- Last gear of a floor robot's brush drive. It turns the roller, and lets go of it when the owner takes the roller out.
- Datum: the gear case's roller-side face; heights are positive into the case.
- Driven by a PA6 pinion: 12 teeth, module 0.8, 20°, shifted by +0.3 modules, from 2.5 to 9.4; shafts 19.2 mm apart.
- Ball bearing 15 × 24 × 5 in the case, from -3.5 to 1.5; its inner ring belongs to this part.
- Cover: a plain hole of 6.1 mm, from 9.15 to 16.
- Roller: a 7 mm square enters from below up to 1.3, tapered beyond -3. It tilts by 6.5° on its way out.
- 0.08 N m at 1,300 rpm, 0.35 N m stalled.
- Hair and dust on the roller's side, grease inside.
- 100,000 a year.

Gear, bearing seat and coupling are one moulding, so nothing between teeth and roller can work loose. The spacing gives 2 × 19.2/0.8 - 12 = 36 teeth, shifted by -0.3 modules. A stall puts 0.35/0.0144 = 24 N on a tooth. The negative shift leaves the tooth 1.32 mm thick at its root, and it is 1.8 mm high and 6.4 mm wide. Loaded at its tip, it bears 6 × 24 × 1.8/(6.4 × 1.32²) = 23 MPa, about a third of acetal's yield strength.

A solid wheel this thick would sink and run out of true. It has a 2.4 mm web with six ribs on each face, and its hub is cored from the cover's side.

The bearing's ring presses onto a 15 mm seat against a shoulder at 1.5, and carries the roller's load. A 5.9 mm journal in the cover keeps the gear upright.

The socket is 7.3 mm square at its mouth and 6.5 mm deep. The 0.3 mm of play, with the taper on the roller's square, lets the roller tilt free.

The model, in build123d:

```python
"""Socket gear."""

import math
from build123d import *

DRAFT = 0.6


def polar(radius, angle, centre=(0, 0)):
    return centre[0] + radius * math.cos(math.radians(angle)), centre[1] + radius * math.sin(math.radians(angle))


WHEEL_STAGES = [(0.5, 12, 32), (0.5, 13, 35), (0.8, 12, 33), (0.8, 12, 36)]
SHIFT, TOOTH_THINNING = 0.3, 0.08  # in modules
TIERS = [(2.6, 5.6), (6, 9), (9.4, 13.4)]  # the three layers of gears in a case
COVER_TOP = 16
SQUARE = 7


def rect(x0, x1, y0, y1, radius=0):
    with BuildSketch() as sketch:
        with Locations(((x0 + x1) / 2, (y0 + y1) / 2)):
            if radius:
                RectangleRounded(abs(x1 - x0), abs(y1 - y0), radius)
            else:
                Rectangle(abs(x1 - x0), abs(y1 - y0))
    return sketch.sketch


def centred(width, height, radius=0, at=(0, 0)):
    return rect(at[0] - width / 2, at[0] + width / 2, at[1] - height / 2, at[1] + height / 2, radius)


def disc(radius, at=(0, 0)):
    with BuildSketch() as sketch:
        with Locations(at):
            Circle(radius)
    return sketch.sketch


def outline(*corners):
    """A polygon of corners (x, y), or (x, y, radius) where one is rounded."""
    points = [corner[:2] for corner in corners]
    area = sum(a[0] * b[1] - b[0] * a[1] for a, b in zip(points, points[1:] + points[:1]))
    with BuildSketch() as sketch:
        Polygon(*(points if area > 0 else points[::-1]), align=None)
        for x, y, *radius in corners:
            if radius and radius[0]:
                fillet(sketch.vertices().sort_by_distance((x, y, 0))[0], radius[0])
    return sketch.sketch


def teeth(module, count, pinion):
    """Involute teeth of 20 degrees. A pinion has a tooth toward +x, a wheel a gap toward -x."""
    shift, pressure = SHIFT if pinion else -SHIFT, math.radians(20)
    pitch = module * count / 2
    base, tip, root = pitch * math.cos(pressure), pitch + module * (1 + shift), pitch - module * (1.25 - shift)
    involute = lambda angle: math.tan(angle) - angle
    thick = (math.pi / 2 + 2 * shift * math.tan(pressure) - TOOTH_THINNING) / count + involute(pressure)
    half = lambda radius: math.degrees(thick - involute(math.acos(min(base / radius, 1))))
    low = max(base, root)
    flank, step = (low, (low + tip) / 2, tip), 360 / count
    edges = []
    for k in range(count):
        middle = k * step + (0 if pinion else 180 + step / 2)
        up = [polar(radius, middle - half(radius)) for radius in flank]
        down = [polar(radius, middle + half(radius)) for radius in flank[::-1]]
        gap = [down[-1], polar(root, middle + half(low)), polar(root, middle + step - half(low)), polar(low, middle + step - half(low))]
        edges += [Edge.make_three_point_arc(*up), Edge.make_line(up[-1], down[0]), Edge.make_three_point_arc(*down)]
        edges += [Edge.make_line(a, b) for a, b in zip(gap, gap[1:]) if math.dist(a, b) > 1e-6]
    return Face(Wire(edges))


def prism(sketch, start, end, draft=DRAFT, on=Plane.XY):
    """The solid of a sketch drawn at start, narrowing by the draft on its way to end."""
    base, way = on.offset(start), on.z_dir * math.copysign(1, end - start)
    solids = [Solid.extrude(base * face, way * abs(end - start)) for face in sketch.faces()]
    if draft:
        walls = lambda solid: [face for face in solid.faces() if abs(face.normal_at().dot(way)) < 0.5]
        solids = [solid.draft(walls(solid), Plane(base.origin, z_dir=way), draft) for solid in solids]
    return Part(solids)


def revolved(*profile, on=Plane.XY):
    """The solid of a profile of (radius, height) corners."""
    return on * Solid.revolve(Plane.XZ * outline(*profile).face(), 360, Axis.Z)


def pad(sketch, start, end, draft=DRAFT, on=Plane.XY, within=None, mode=Mode.ADD):
    solid = prism(sketch, start, end, draft, on)
    add(solid & within if within else solid, mode=mode)


def pocket(sketch, start, end, draft=DRAFT, on=Plane.XY, within=None):
    pad(sketch, start, end, draft, on, within, Mode.SUBTRACT)


def plate(sketch, start, end, on=Plane.XY):
    pad(sketch, start, end, 0, on)


def turn(*profile, within=None, mode=Mode.ADD):
    solid = revolved(*profile)
    add(solid & within if within else solid, mode=mode)


def ribbed_wheel(hub):
    """The last wheel of a train: a toothed rim, a web in the middle and six ribs on each face."""
    module, _, count = WHEEL_STAGES[3]
    low, high = TIERS[0][0], TIERS[1][1]
    plate(teeth(module, count, False), low, high)
    hollows = disc(module * count / 2 - 3) - disc(hub) - [Rot(0, 0, 60 * k) * centred(40, 1.4) for k in range(3)]
    pocket(hollows, low, low + 2)
    pocket(hollows, high, high - 2)


with BuildPart() as part:
    ribbed_wheel(8.5)
    turn((0, -5), (7.1, -5), (7.47, -4.5), (7.52, -1.3), (7.52, 1.5), (8.3, 1.5), (8.4, TIERS[0][0]), (0, TIERS[0][0]))  # seat of the inner ring of a 6802
    plate(disc(2.95), TIERS[1][1], COVER_TOP)
    pocket(centred(SQUARE + 0.3, SQUARE + 0.3), -5, 1.5)
    pocket(disc(1.4), COVER_TOP, 3.5)
    pocket(disc(6.6) - disc(4), TIERS[1][1], 3.5)

result = part.part
```
